- Carries one pole of a drone battery from the protection module to the output connector, inside the sealed pack.
- Both terminals are M5 threads with flat tops at the same height, 49 mm apart. Take the module's terminal as the datum.
- Current: 210 A in hover, 400 A in short peaks. Loss in hover: at most 1 W per bar, joints aside.
- The other pole's bar runs parallel, 48 mm between centrelines. Keep at least 20 mm of air between them.
- The pack's wall is 13.7 mm beyond the connector's terminal.
- Terminals may be a quarter of a millimetre out of place.
- Vibration from six rotors; some damp.
- 40,000 a year, two per pack.

Loss settles the section. A copper strip 22 × 3 mm has 66 mm², so 49 mm of it is about 13 µΩ. At 210 A that makes 0.56 W, and 2 W in a 400 A peak. Beside a screw hole 49.5 mm² remains, or 4.2 A/mm² in hover.

Aluminium of the same section would lose about 0.9 W, close to the limit, and its oxide makes bolted joints harder to keep good. Copper with a thin tin coat keeps the contact faces sound in damp air.

The terminals are level, so the bar stays flat and is pierced and blanked in one tool. It is 69 mm long, with 10 mm beyond each hole, which stays 3.7 mm short of the wall. The 22 mm width leaves 26 mm to the other pole. Holes of 5.5 mm take up the terminals' error, and rounded corners spare the wiring nearby.

The model, in CadQuery:

```python
"""Bus bar. The module's terminal, the datum, is at X = -216 and the connector's at X = -265; the bar lies on their tops at Z = 0."""

import cadquery as cq

CLEAR_M5 = 5.5
BUS_X = -216
BUS_T = 3
HEADER_X = -265

result = (
    cq.Workplane("XY", origin=((BUS_X + HEADER_X) / 2, 0, 0))
    .box(BUS_X - HEADER_X + 20, 22, BUS_T, centered=(True, True, False))
    .edges("|Z")
    .fillet(4)
    .cut(
        cq.Workplane("XY")
        .pushPoints([(x, 0) for x in (BUS_X, HEADER_X)])
        .circle(CLEAR_M5 / 2)
        .extrude(BUS_T)
    )
)
```
